Each vise of a key duplicating machine clamps a key between two jaws on an M8 stud. This is the lower one. Heights are from the carriage plate, distances from the stud's axis.

- Seat on the plate: 27.96 mm square, 4 mm high, corner radius 6. The jaw must fit it in four positions.
- Upper jaw: 40 mm square, gripping face at 12.2 mm when shut; its 20 mm square pocket (corner radius 4) ends at 26.7 mm. It may tilt by 1 degree at most on a 3 mm key.
- Its V-ribs, for grooved keys: left edge 0.8 mm high with a 0.4 mm crest, right edge 0.6 and 0.3 mm.
- Jaw spring: 11.5 mm diameter, 11.2 mm long when shut.
- The cutter stops at 20.7 mm.
- Plain keys: roots 3.8 mm from the back; wide ones, 7 mm.
- Clamping force about 1.8 kN; brass chips. 800 a year.

Four positions on the seat give four different edges. The jaw is 40 mm square, which leaves 0.7 mm to the cutter. A raised land, 1.2 mm high, backs the plain keys. It leaves a 3 mm ledge at the rear, where the cutter reaches to 3.7 mm from the key's back, and a 6 mm ledge at the front for wide blades. The two sides carry V-ribs that match the upper jaw's.

The key is clamped off centre, so a guide 19.85 mm square rises to 26 mm inside the upper jaw. On a 3 mm key about 11.5 mm stays engaged, and 0.15 mm of play over that length allows 0.75 degrees.

Underneath, a 28 mm pocket fits the seat with 0.04 mm of play. It is 4.8 mm deep, so the jaw rests on its rim and not on the seat's top. A 12.5 mm recess holds the spring.

I mill it from 16MnCr5, case-harden it against wear and grind the fits. Pocket floors get 0.5 mm radii, because sharp corners can crack in hardening.

CAD program (FreeCAD, mm):

```python
"""Lower jaw."""

import FreeCAD as App
import Part
from FreeCAD import Vector

POCKET, POCKET_H, POCKET_R = 28, 4.8, 3.5  # in the lower jaw, ground to fit the square seat
JAW, JAW_R = 40, 1
LEDGE_Z = 11
STEP = 1.2
LEDGE_REAR, LEDGE_FRONT, LEDGE_SIDE = 3, 6, 7  # depth of the standard face, the wide face and the two ribbed faces
KEY_RIBS = {-1: (0.8, 0.4), 1: (0.6, 0.3)}  # height and crest of the ribs that grip a key's groove: left for car keys, right for wafer keys
GUIDE = 19.85
GUIDE_TOP = 26
GUIDE_R = 4
JAW_BORE = 8.4
SPRING_SEAT = 15.5
SPRING_ROOM = 12.5


def pad(x, y, z, r, height):
    """A block with rounded corners that stands at height z."""
    block = Part.makeBox(x[1] - x[0], y[1] - y[0], height, Vector(x[0], y[0], z))
    return block.makeFillet(r, [e for e in block.Edges if e.BoundBox.ZLength > height / 2])


def square(side, z, r, height):
    return pad(around(0, side), around(0, side), z, r, height)


def around(middle, width):
    return middle - width / 2, middle + width / 2


def land():
    """The raised middle of the lower jaw. A plain key's back lies against its front or rear edge."""
    return around(0, JAW - 2 * LEDGE_SIDE), (LEDGE_FRONT - JAW / 2, JAW / 2 - LEDGE_REAR)


def key_ribs(body, z, way):
    """Leaves a V-rib along the left and the right edge of a gripping face, whose metal lies toward `way`."""
    for side, (height, crest) in KEY_RIBS.items():
        relief = [(LEDGE_SIDE, 0), (LEDGE_SIDE, height), (2 * height + crest, height), (height + crest, 0)]
        for corners in (relief, [(height, 0), (0, height), (0, 0)]):
            section = [Vector(side * (JAW / 2 - inset), -JAW / 2, z + way * depth) for inset, depth in corners]
            face = Part.Face(Part.makePolygon(section + section[:1]))
            body = body.cut(face.extrude(Vector(0, JAW, 0)))
    return body


def recess(body, pocket, floor):
    """A pocket in a piece that is hardened: its floor, at height `floor`, is rounded into its walls."""
    edges = [e for e in pocket.Edges if all(abs(v.Z - floor) < 0.001 for v in e.Vertexes)]
    return body.cut(pocket.makeFillet(0.5, edges))


def rim(body, side, z):
    """Selects the edges at height z that lie within a square."""
    reach = side / 2 + 0.2
    return [
        e for e in body.Edges
        if all(abs(v.X) < reach and abs(v.Y) < reach and abs(v.Z - z) < 0.1 for v in e.Vertexes)
    ]


jaw = key_ribs(square(JAW, 0, JAW_R, LEDGE_Z), LEDGE_Z, -1)
jaw = jaw.fuse(pad(*land(), LEDGE_Z, JAW_R, STEP))
jaw = jaw.fuse(square(GUIDE, LEDGE_Z, GUIDE_R, GUIDE_TOP - LEDGE_Z)).removeSplitter()
jaw = jaw.makeFillet(0.5, rim(jaw, GUIDE, LEDGE_Z + STEP))
jaw = recess(jaw, square(POCKET, 0, POCKET_R, POCKET_H), POCKET_H)
jaw = jaw.makeChamfer(0.5, rim(jaw, POCKET, 0))
jaw = jaw.cut(Part.makeCylinder(JAW_BORE / 2, GUIDE_TOP))
spring_room = Part.makeCylinder(SPRING_ROOM / 2, GUIDE_TOP - SPRING_SEAT, Vector(0, 0, SPRING_SEAT))
jaw = recess(jaw, spring_room, SPRING_SEAT)

result = jaw.removeSplitter()
Part.show(result)
```
